- The end of a robot arm: tools bolt to it, and a small circuit board lives inside.
- Datum: the mouth on the arm's side, z = 0, tool side positive. Angles run anticlockwise as seen from the arm.
- Arm side: a turning spigot, 75.97 mm across, enters 9 mm. Eight M3 countersunk screws (from 22.5°) and a 3 mm pin at 90° go radially into it at z = 5, under a sprung cover band 0.5 mm thick and 7.8 mm wide. A 1 mm O-ring lies in the corner at z = 9, where a 1.35 mm chamfer on the spigot squeezes it; it keeps out water that gets between spigot and bore. The eight screws' threads go right through the spigot to the room inside, so thread lock seals them.
- Tool side: ISO 9409-1-50-4-M6, with the 6 mm pin at 0°.
- In the side: a push button with M12 × 1 thread at 0°, and a socket with M16 × 1.5 thread at 180°.
- Inside: a 50 mm board on three M3 spacers at radius 19.5 (60°, 120°, 270°), and cable loops out to radius 33. Together they need 24 mm of depth beyond the spigot.
- Load: 5 kg tools, 54 N m peak. IP54. 1,000 a year.

Nearly every surface is round and several are close fits, so it is turned from 6061-T6 bar, then drilled and tapped.

The room inside is 71 mm across, from the spigot's end at z = 9 to z = 34. The 2.5 mm ledge left at z = 9 is the spigot's stop. The outside is 86 mm, so the side wall is 7.5 mm thick; after flat spot faces for the button and socket, 6 mm of thread remains.

The floor is 14 mm thick, because it is drilled from both sides: M6 threads 9 mm deep for the tool, and M3 threads for the board's spacers. The spacers stand outside the 31.5 mm recess, which is 6.2 mm deep. None of these holes breaks through, so tool screws can't let water reach the board.

The tool face ends at z = 48 with the standard's 63 mm spigot. At the mouth, a 76 mm bore fits the arm closely enough for the eight screws to clamp it, and a shallow seat behind a 1 mm lip takes the cover band.

The part in CadQuery (millimetres):

```python
"""Tool flange. Here z points toward the arm and starts at the centre of its last joint: the mouth is at z = -65, the tool face at z = -113."""

import math
import cadquery as cq

GAP = 1  # between a housing and the link that it turns
BREAK = 0.5  # lead-in chamfer, and the break of a cut edge on a cast skin
EDGE = 0.3  # break of a socket's lip, and of the shoulder that meets it
LEDGE = 2.5  # floor of a socket, on which the output flange stops
BAND_T = 0.5
LIP = 1  # at the mouth of a socket; it keeps the trim band in its seat
SINK = 0.25  # radial screws and pins lie this far under the band
PIN_ANGLE = 90
PITCH = {3: 0.5, 6: 1}
CLEAR = {3: 3.4}
CSK = 2.24  # ISO 10642 head over thread

# Sizes of the small joint
R = 43
END = -64  # output end of the housing
BAND = 9  # width of the trim band, depth of the socket under it
SPIGOT = 76
M, N = 3, 8  # thread of each ring of screws, and count of the radial ones

TOOL_MOUTH = END - GAP
TOOL_BODY, TOOL_FACE, TOOL_FLOOR = -106.5, -113, -99
ISO_D, ISO_PCD, ISO_M, ISO_THREAD = 63, 50, 6, 9  # the tap's depth, with its lead
ISO_RECESS, ISO_DEEP, ISO_PIN = 31.5, 6.2, 6
BUTTON_Z, BUTTON_M = -84, 12
PORT_Z, PORT_M = -87, 16
SPOT_R = 41.5  # spot faces of button and socket
TOOL_POST_R = 19.5
TOOL_POST_ANGLES = (60, 120, 270)
TOOL_POST_M, TOOL_POST_THREAD = 3, 7


def polar(r, angle, z=0):
    return r * math.cos(math.radians(angle)), r * math.sin(math.radians(angle)), z


def radial(r, angle, z):
    """A workplane on a round wall, with its normal pointing outward."""
    return cq.Workplane(cq.Plane(origin=polar(r, angle, z), xDir=(0, 0, -1), normal=polar(1, angle)))


def tap_drill_depth(m, depth):
    """Blind threads are drilled three pitches deeper."""
    return depth + 3 * PITCH[m]


floor = TOOL_MOUTH - BAND
seat, bore = R - BAND_T, SPIGOT / 2
room, spigot, recess = bore - LEDGE, (ISO_D - 0.02) / 2, ISO_RECESS / 2

flange = (
    cq.Workplane("XZ")
    .polyline([
        (0, TOOL_FACE + ISO_DEEP), (recess, TOOL_FACE + ISO_DEEP),
        (recess, TOOL_FACE + 1), (recess + 1, TOOL_FACE),
        (spigot - 1, TOOL_FACE), (spigot, TOOL_FACE + 1), (spigot, TOOL_BODY),
        (R - 3, TOOL_BODY), (R, TOOL_BODY + 3),
        # The band's seat and the lip
        (R, floor), (seat, floor), (seat, TOOL_MOUTH - LIP), (R, TOOL_MOUTH - LIP),
        (R, TOOL_MOUTH - EDGE), (R - EDGE, TOOL_MOUTH),
        (bore + BREAK, TOOL_MOUTH), (bore, TOOL_MOUTH - BREAK), (bore, floor),
        (room, floor), (room, TOOL_FLOOR), (0, TOOL_FLOOR),
    ])
    .close()
    .revolve(360, (0, 0), (0, 1))
)

# Radial screws and pin of the socket
screw_r, screw_z = seat - SINK + 1, TOOL_MOUTH - (BAND + LIP) / 2
wall = R - bore + 0.5
for k in range(N):
    flange = flange.copyWorkplane(radial(screw_r, 360 * (k + 0.5) / N, screw_z)).cskHole(CLEAR[M], CSK * M + 2, 90, wall + 1)
flange = flange.copyWorkplane(radial(screw_r, PIN_ANGLE, screw_z)).hole(M, wall + 1)

# Threads and pin hole of the tool face
tool_face = cq.Workplane(cq.Plane(origin=(0, 0, TOOL_FACE), xDir=(1, 0, 0), normal=(0, 0, -1)))
flange = (
    flange.copyWorkplane(tool_face)
    .polarArray(ISO_PCD / 2, 45, 360, 4)
    .cboreHole(ISO_M - PITCH[ISO_M], ISO_M, ISO_THREAD, tap_drill_depth(ISO_M, ISO_THREAD))
)
flange = (
    flange.copyWorkplane(tool_face)
    .pushPoints([(ISO_PCD / 2, 0)])
    .cboreHole(ISO_PIN - 0.2, ISO_PIN, ISO_DEEP, ISO_DEEP + 1)
)

# Threads for the posts on the floor
flange = (
    flange.copyWorkplane(cq.Workplane("XY", origin=(0, 0, TOOL_FLOOR)))
    .pushPoints([polar(TOOL_POST_R, angle) for angle in TOOL_POST_ANGLES])
    .cboreHole(TOOL_POST_M - PITCH[TOOL_POST_M], TOOL_POST_M, TOOL_POST_THREAD, tap_drill_depth(TOOL_POST_M, TOOL_POST_THREAD))
)

# Button and socket, each with its spot face
for angle, z, m in ((0, BUTTON_Z, BUTTON_M), (180, PORT_Z, PORT_M)):
    flange = flange.copyWorkplane(radial(SPOT_R + 3, angle, z)).cboreHole(m, m + 4, 3, 3 + 9)

result = flange
```
